- Top half of a 75 g round toy quadcopter: the deck, styled as spacecraft machinery, and the upper part of four rotor ducts.
- Datum: craft's middle at floor level, x to the nose, z up.
- Rotor axes: radius 43 mm, at 45, 135, 225 and 315°. Blade tips sweep radius 22.4. The lower duct skirts, bore radius 24.5, end at z 23. The motor leads pass through a 1.6 mm slot in each skirt, open at the top, on the side towards the craft's middle.
- Eight 1.4 x 5 screws come from below at radius 72, the first at 22.5°. Heads seat at z 22.3, under 0.7 mm of lower shell.
- Rim ring below: outer radius 80, top face z 25, with a tongue from radius 78.6 to 79.15 up to z 26.
- Light strip: radius 76.4, upper edge z 24.4; must not climb.
- Canopy: oval, half axes 14.5 x 9.8, seated at z 31.4. Its barbs, at (14.5, 0) and (-6.1, ±8.9), catch edges at z 24.4.
- Wall bumps of 0.15 J.
- 100,000 a year.

Every gram costs thrust, so this is a 0.7 mm PP moulding, with the larger deck forms hollow to the same wall. PP also gives in a bump.

Each duct ends in a spigot that reaches down to z 22 and enters the skirt by 1 mm. Its lower edge is tapered to find the bore, and the duct has 1° of draft.

The screws need depth. Their pilot holes end at z 27.9, but the deck at radius 72 is only about 27.4 high. Round studs rising to 28.7 cover the holes and look like part of the machinery. Below them stand 3 mm bosses with 1.1 mm pilots.

Twenty-four ribs behind the rim back the ring's tongue, so a bump passes into the shell. Their lower ends stop at z 24.6, 0.2 mm above the light strip, and keep it down.

The canopy sits on a 1.3 mm ledge, broken at each tab. Three short walls hang down to z 24.4 as catches for its barbs.

The part in CadQuery (millimetres):

```python
"""Upper shell."""

import math
import cadquery as cq

WALL = 0.7  # shells of PP, which fills thinner than the ABS of such toys
BAND_WALL = 0.8
DRAFT = 0.6
DUCT_DRAFT = 1
PLAY = 0.2
RIM_R, RIM_WIDTH, RIM_BEVEL, RIM_TUCK, SEAM_BREAK = 80, 4, 0.4, 0.6, 0.2
RIM_LOW, SEAM, RIM_TOP = 21, 25, 29
TONGUE_HIGH = 1
RIM_RIBS = 24
DECK_TOP, DECK_EDGE = 28.5, 27
RIDGE_R, RIDGE_WIDTH, RIDGE_HIGH = 52.8, 3.8, 1.3
ARM, DUCT_R, SPIGOT_LOW = 43, 23.5, 22
DUCT_ANGLES = (45, 135, 225, 315)  # front left, rear left, rear right, front right
ARCH_WIDTH, ARCH_TOP = 3.6, 25.5
COLLAR = [(21.5, 16.7, 28), (21, 16.3, 30), (17, 11.7, 31.4)]  # half length, half width, height
CANOPY_RING = [(16.8, 11.5, 31), (16.4, 11.1, 32.4)]
TURRET_AT, TURRET_TIERS = 45, [(6.6, 30), (4.8, 31), (2.9, 31.8)]  # radius, height
BULKHEAD_X, BULKHEAD_TOP = (37, 42.5), 30.6
HATCH_AT, HATCH_R, HATCH_TOP = 57.4, 3.3, 29.3
STUD_AT, STUD_R, STUD_TOP, STUDS = 72, 3.4, 28.7, 8
SUNK_NEAR, SUNK_FAR, SUNK_FLOOR, SUNK_FLARE = (62.5, 8.5), (69, 14), 25.3, 40  # inner edge and its half width
HOUSING_X, HOUSING_HALF, HOUSING_TOP, HOUSING_TILT = (60, 68.5), 8, 28.7, 10
PIPE_AT, PIPE_HALF, PIPE_TOP = 65.3, 21, 29.2
FLUTE_RADII, FLUTE_HIGH = (25.2, 28.2, 31.2, 34.2), 0.9
VENT_AT = (-71.5, -11)
WIDE_BAYS, NARROW_BAYS = (90, 180), (270, 0)
RIDGE_CAPS, RIDGE_CAP_ARC, RIDGE_CAP_HIGH = (68, 187), 15, 0.7
TURRET_LUGS, KNOB_AT = 4, (61, 81)  # the knob by radius and angle
CANOPY_A = 14.5
CANOPY_B = 9.8
CANOPY_SEAT = 31.4
CANOPY_TOP = 37.5
CANOPY_PLAY = 0.15
TAB_ANGLES = (0, 115, 245)
TAB_WIDTH = 4
CATCH_Z = 24.4
PAN, PAN_R = RIM_LOW + WALL, RIM_R - RIM_TUCK - BAND_WALL - PLAY
SCREW_D = 1.4
SCREW_LONG = 5
PILOT_D = 1.1
BOSS_D = 3
WELL_SEAT = 22.3
STRIP_WIDE = 2.7
FENCE_TOP = PAN + STRIP_WIDE


def lean(high, angle=DRAFT):
    return high * math.tan(math.radians(angle))


def polar(radius, angle):
    return radius * math.cos(math.radians(angle)), radius * math.sin(math.radians(angle))


def about(middle, size):
    return middle - size / 2, middle + size / 2


def turned(body, angles, radius=0):
    """Copies of a body at the given angles and radius, its +X pointing outward."""
    copies = cq.Workplane()
    for angle in angles:
        copies = copies.union(body.translate((radius, 0, 0)).rotate((0, 0, 0), (0, 0, 1), angle))
    return copies


def ducts(body):
    """One copy on each rotor axis, +X pointing outward."""
    return turned(body, DUCT_ANGLES, ARM)


def studs(body):
    return turned(body, [(k + 0.5) * 360 / STUDS for k in range(STUDS)], STUD_AT)


def post(radius, z0, z1, taper=DRAFT):
    """A round post or hole: radius at z0, narrowing towards z1."""
    high = abs(z1 - z0)
    foot, way = cq.Vector(0, 0, z0), cq.Vector(0, 0, 1 if z1 > z0 else -1)
    if taper:
        solid = cq.Solid.makeCone(radius, radius - lean(high, taper), high, foot, way)
    else:
        solid = cq.Solid.makeCylinder(radius, high, foot, way)
    return cq.Workplane(obj=solid)


def pad(x, y, z0, z1, taper=DRAFT, corner=0):
    """A block or pocket over the spans x and y at z0, narrowing towards z1."""
    sections = []
    for z, less in ((z0, 0), (z1, lean(abs(z1 - z0), taper))):
        section = cq.Sketch().rect(abs(x[1] - x[0]) - 2 * less, abs(y[1] - y[0]) - 2 * less)
        if corner:
            section = section.vertices().fillet(corner - less)
        sections.append(section.moved(cq.Location(cq.Vector(sum(x) / 2, sum(y) / 2, z))))
    return cq.Workplane().placeSketch(*sections).loft(ruled=True)


def oval(rows, less=0):
    """An elliptical body through rows of half length, half width and height."""
    sections = [cq.Sketch().ellipse(a - less, b - less).moved(cq.Location(cq.Vector(0, 0, z))) for a, b, z in rows]
    return cq.Workplane().placeSketch(*sections).loft(ruled=True)


def spun(points, start=0, arc=360):
    """A closed outline of radii and heights, revolved about Z from the angle start."""
    return (
        cq.Workplane("XZ").polyline(points).close()
        .revolve(arc, (0, 0, 0), (0, 1, 0))
        .rotate((0, 0, 0), (0, 0, 1), start)
    )


def tab_windows(width):
    """Three upright slabs, one through each tab of the canopy."""
    slabs = cq.Workplane()
    for angle in TAB_ANGLES:
        x, y = polar(1, angle)
        slab = (
            cq.Workplane().box(5, width, CANOPY_SEAT - CATCH_Z + 4, centered=(True, True, False))
            .rotate((0, 0, 0), (0, 0, 1), math.degrees(math.atan2(y / CANOPY_B, x / CANOPY_A)))
            .translate((CANOPY_A * x, CANOPY_B * y, CATCH_Z - 3))
        )
        slabs = slabs.union(slab)
    return slabs


def sunk_bay(edge, wall):
    """The hollow of one bay in the deck, or with wall its back."""
    x, half = edge
    sections = []
    for z, more in ((SUNK_FLOOR - wall, 0.7 * wall), (DECK_TOP + 0.3, 1.5 + 1.15 * wall)):
        near, wide = x - more, half + 0.5 * more
        far = wide + lean(RIM_R - near, SUNK_FLARE)
        section = (
            cq.Sketch()
            .polygon([(near, -wide), (RIM_R, -far), (RIM_R, far), (near, wide), (near, -wide)])
            .vertices("<X").fillet(3 + more)
        )
        sections.append(section.moved(cq.Location(cq.Vector(0, 0, z))))
    return cq.Workplane().placeSketch(*sections).loft(ruled=True)


def turret(wall):
    """A stepped turret with the bulkhead that joins it to the ducts and the hatch beyond it, or with wall the room under them."""
    base = DECK_TOP - 0.5 - wall
    body = cq.Workplane()
    for radius, top in TURRET_TIERS[: 2 if wall else 3]:
        body = body.union(post(radius - wall, base, top - wall, 10).translate((TURRET_AT, 0, 0)))
        base = top - wall
    body = body.union(pad((BULKHEAD_X[0] + wall, BULKHEAD_X[1] - wall), about(0, 22), DECK_TOP - 0.7 - wall, BULKHEAD_TOP - wall, 12))
    body = body.union(post(HATCH_R - 1.3 * wall, DECK_TOP - 0.6 - wall, HATCH_TOP - wall, 10).translate((HATCH_AT, 0, 0)))
    if not wall:
        body = body.cut(post(1.6, TURRET_TIERS[2][1], TURRET_TIERS[1][1], 15).translate((TURRET_AT, 0, 0)))
        lug = pad(about(0, 1.6), about(0, 1.3), TURRET_TIERS[0][1] - 0.1, TURRET_TIERS[1][1] - 0.3, 10)
        lug_angles = [-90 + k * 180 / (TURRET_LUGS - 1) for k in range(TURRET_LUGS)]
        body = body.union(turned(lug, lug_angles, TURRET_TIERS[1][0] + 0.4).translate((TURRET_AT, 0, 0)))
        body = body.union(post(1.9, HATCH_TOP, HATCH_TOP + 0.4, 15).translate((HATCH_AT, 0, 0)))
        body = body.cut(post(0.9, HATCH_TOP + 0.4, HATCH_TOP, 15).translate((HATCH_AT, 0, 0)))
    return body


def housing(wall, rounded):
    """The box or the rounded hump that stands in a wide bay, or with wall the room under it."""
    more = 1.5 if rounded else 0
    top = cq.Plane(
        origin=(sum(HOUSING_X) / 2, 0, HOUSING_TOP - wall),
        xDir=(1, 0, -lean(1, HOUSING_TILT)),
        normal=(lean(1, HOUSING_TILT), 0, 1),
    )
    body = pad(
        (HOUSING_X[0] + wall, HOUSING_X[1] + more - wall), about(0, 2 * (HOUSING_HALF + more - wall)),
        SUNK_FLOOR - 1, HOUSING_TOP + 1.5, 10, (4.6 if rounded else 2.2) - wall,
    )
    body = body.cut(cq.Workplane(top).box(60, 60, 20, centered=(True, True, False)))
    if rounded:
        body = body.faces(">Z").edges().fillet(1.9 - wall)
    elif not wall:
        # Raised lid, and a nozzle at one end
        lid = pad(about(0, HOUSING_X[1] - HOUSING_X[0] - 3.4), about(0, 2 * HOUSING_HALF - 3.4), 0, 0.3, 20, 0.8)
        body = body.union(cq.Workplane(obj=lid.val().moved(cq.Location(top))))
        body = body.union(post(1.5, SUNK_FLOOR - 0.1, DECK_EDGE + 0.2, 12).translate((HOUSING_X[1] - 2.5, HOUSING_HALF + 0.3, 0)))
    return body


def deck_body(wall):
    """The upper shell as a solid, or with wall the room inside it."""
    low, inner = SPIGOT_LOW - wall, RIM_R - RIM_WIDTH
    ridge_in, ridge_out = about(RIDGE_R, RIDGE_WIDTH - 1.4 * wall)
    top, crest = DECK_TOP - wall, DECK_TOP + RIDGE_HIGH - wall
    # Deck: level inside the ring ridge, a shallow cone outside it
    body = spun([
        (0, low), (inner + 1, low), (inner + 1, DECK_EDGE - wall), (ridge_out, top + 0.1), (ridge_out - 0.6, crest), (ridge_in + 0.6, crest), (ridge_in, top), (0, top),
    ])
    # Caps on the ring ridge
    cap_in, cap_out = about(RIDGE_R, RIDGE_WIDTH - 1.3 - 1.6 * wall)
    end, cap = math.degrees(wall / RIDGE_R), crest + RIDGE_CAP_HIGH
    for angle in RIDGE_CAPS:
        section = [(cap_in, crest - 0.1), (cap_out, crest - 0.1), (cap_out - 0.3, cap), (cap_in + 0.3, cap)]
        body = body.union(spun(section, angle + end, RIDGE_CAP_ARC - 2 * end))
    # Two wide bays and two narrow ones
    body = body.cut(turned(sunk_bay(SUNK_NEAR, wall), WIDE_BAYS))
    body = body.cut(turned(sunk_bay(SUNK_FAR, wall), NARROW_BAYS))
    # Rim
    if wall:
        rim = [(inner + wall - 0.1, low), (RIM_R - wall + 0.05, low), (RIM_R - wall - 0.1, RIM_TOP - wall), (inner + wall + 0.15, RIM_TOP - wall)]
    else:
        rim = [
            (inner - 0.1, low), (RIM_R - 2, low), (RIM_R - 2, SEAM), (RIM_R - SEAM_BREAK, SEAM), (RIM_R, SEAM + SEAM_BREAK),
            (RIM_R - 0.1, RIM_TOP - RIM_BEVEL), (RIM_R - 0.1 - RIM_BEVEL, RIM_TOP), (inner + 0.15 + RIM_BEVEL, RIM_TOP), (inner + 0.15, RIM_TOP - RIM_BEVEL),
        ]
    body = body.union(spun(rim))
    # Collar, housings, turrets and studs
    body = body.union(oval([(a, b, z - wall) for a, b, z in COLLAR], wall))
    body = body.union(turned(housing(wall, rounded=True), WIDE_BAYS[:1]))
    body = body.union(turned(housing(wall, rounded=False), WIDE_BAYS[1:]))
    body = body.union(turned(turret(wall), (0, 90, 180, 270)))
    return body.union(studs(post(STUD_R + 0.1 - wall, DECK_EDGE - 0.3 - wall, STUD_TOP - wall, 8)))


def deck_relief():
    """Flutes, pipes and ribs that are low enough to stay solid."""
    # Flutes that follow the two front ducts
    flutes = cq.Workplane()
    for radius, arc in zip(FLUTE_RADII, (124, 124, 62, 62)):
        section = [(radius - 0.95, DECK_TOP - 0.2), (radius + 0.95, DECK_TOP - 0.2), (radius + 0.5, DECK_TOP + FLUTE_HIGH), (radius - 0.5, DECK_TOP + FLUTE_HIGH)]
        flutes = flutes.union(spun(section, 197 - arc, arc))
    flutes = flutes.translate((*polar(ARM, DUCT_ANGLES[3]), 0))
    relief = flutes.union(flutes.mirror("XZ"))
    # A pipe with two knobs and an oval plate along each narrow bay
    pipe = (
        cq.Workplane("XZ")
        .polyline([(PIPE_AT - 1.4, DECK_EDGE + 0.3), (PIPE_AT + 1.4, DECK_EDGE + 0.3), (PIPE_AT + 0.9, PIPE_TOP), (PIPE_AT - 0.9, PIPE_TOP)])
        .close()
        .extrude(PIPE_HALF, both=True)
        .edges("|Y and >Z").fillet(0.8)
    )
    for y in (PIPE_HALF, -PIPE_HALF):
        pipe = pipe.union(post(2.1, DECK_EDGE + 0.3, PIPE_TOP + 0.5, 18).translate((PIPE_AT + 0.5, y, 0)))
    pipe = pipe.union(pad(about(PIPE_AT - 1.2, 6), about(0, 13), DECK_EDGE + 0.6, PIPE_TOP + 0.3, 12, 2.8))
    pipe = pipe.cut(pad(about(PIPE_AT - 1.2, 3), about(0, 9.6), PIPE_TOP + 0.4, PIPE_TOP - 0.3, 12, 1.3))
    relief = relief.union(turned(pipe, NARROW_BAYS))
    # Fine ribs on the floors of the wide bays
    rib = pad((HOUSING_X[1] - 1.5, RIM_R - RIM_WIDTH + 0.3), about(0, 1.1), SUNK_FLOOR - 0.2, SUNK_FLOOR + 0.5, 12)
    relief = relief.union(turned(rib, [bay + turn for bay in WIDE_BAYS for turn in range(-6, 7, 2)]))
    # A ringed knob beside the hump, and a pip on each stud
    knob = post(2.4, DECK_EDGE, HOUSING_TOP + 0.2, 12).cut(post(1.2, HOUSING_TOP + 0.2, HOUSING_TOP - 0.3, 15))
    relief = relief.union(knob.translate((*polar(*KNOB_AT), 0)))
    relief = relief.union(studs(post(1.4, STUD_TOP - 0.1, STUD_TOP + 0.3, 25)))
    # Ring round the canopy and the step at its tail
    relief = relief.union(oval(CANOPY_RING))
    return relief.union(pad((-CANOPY_A, -COLLAR[0][0] - 0.6), about(0, 9.4), DECK_TOP - 0.2, CANOPY_SEAT - 0.6, 10, 1.5))


def arch():
    """The notch at the inner side of a duct, over the slot by which the motor leads go in."""
    return (
        cq.Workplane("YZ", origin=(-DUCT_R - 0.5, 0, 0))
        .polyline([(-ARCH_WIDTH / 2 - 0.3, SPIGOT_LOW - 1), (ARCH_WIDTH / 2 + 0.3, SPIGOT_LOW - 1), (ARCH_WIDTH / 2, ARCH_TOP), (-ARCH_WIDTH / 2, ARCH_TOP)])
        .close()
        .extrude(1, both=True)
        .edges("|X and >Z").fillet(1.5)
    )


def upper_shell_insides():
    """Catches for the canopy, screw bosses under the studs, and ribs that back the rim band's tongue and keep the light strip down"""
    inner, toe, top, low = RIM_R - RIM_WIDTH + 0.4, PAN_R + 0.05, RIM_TOP - WALL / 2, FENCE_TOP + PLAY
    over = SEAM + TONGUE_HIGH + PLAY
    insides = oval([(CANOPY_A, CANOPY_B, CATCH_Z), (CANOPY_A + 0.1, CANOPY_B + 0.1, CANOPY_SEAT - 0.4)], -WALL - CANOPY_PLAY)
    insides = insides.intersect(tab_windows(TAB_WIDTH + 2))
    insides = insides.union(studs(post(BOSS_D / 2, WELL_SEAT + WALL, STUD_TOP - WALL / 2, -DRAFT)))
    keeper = (
        cq.Workplane("XZ")
        .polyline([(inner, top), (inner + 0.05, low), (toe - 0.5, low), (toe - 0.02, low + 0.7), (toe, over), (RIM_R - 0.5, over), (RIM_R - 0.5, top)])
        .close()
        .extrude(WALL, both=True)
        .intersect(pad((inner - 1, RIM_R), about(0, WALL), top, low))
    )
    return insides.union(turned(keeper, [(k + 0.5) * 360 / RIM_RIBS for k in range(RIM_RIBS)]))


socket = (CANOPY_A + CANOPY_PLAY, CANOPY_B + CANOPY_PLAY)
outer = DUCT_R + WALL
# The spigot's lead-in finds the duct skirt
spigot = spun([
    (0, SPIGOT_LOW - 1), (outer - 0.3, SPIGOT_LOW - 1), (outer - 0.25, SPIGOT_LOW), (outer + 0.03, SPIGOT_LOW + 0.5),
    (outer + lean(CANOPY_TOP - SPIGOT_LOW + 1, DUCT_DRAFT), CANOPY_TOP), (0, CANOPY_TOP),
])
room = deck_body(WALL).cut(ducts(spigot))
shell = deck_body(0).union(deck_relief()).cut(room).union(upper_shell_insides())

# Socket of the canopy, with a ledge that is broken at each tab
ledge = (
    oval([(*socket, CANOPY_SEAT - WALL), (*socket, CANOPY_SEAT)], -1)
    .cut(oval([(*socket, CANOPY_SEAT - WALL), (*socket, CANOPY_SEAT)], 1.3))
    .cut(tab_windows(TAB_WIDTH + 0.6))
)
shell = shell.cut(oval([(*socket, CATCH_Z - 1), (socket[0] + 0.08, socket[1] + 0.08, CANOPY_SEAT + 2)]).cut(ledge))

# Ducts and the vent
shell = shell.cut(ducts(post(DUCT_R, SPIGOT_LOW - 1, CANOPY_TOP, -DUCT_DRAFT)))
shell = shell.cut(ducts(arch()))
shell = shell.cut(pad(about(VENT_AT[0], 2), about(VENT_AT[1], 5), SUNK_FLOOR + 0.1, SUNK_FLOOR - 1, 3, 0.9))

# Pilot holes with a lead-in
shell = shell.cut(studs(post(PILOT_D / 2, WELL_SEAT, WELL_SEAT + SCREW_LONG + 0.6, 0)))
shell = shell.cut(studs(post(SCREW_D / 2 + 0.05, WELL_SEAT + WALL, WELL_SEAT + WALL + 0.4, 30)))

result = shell
```
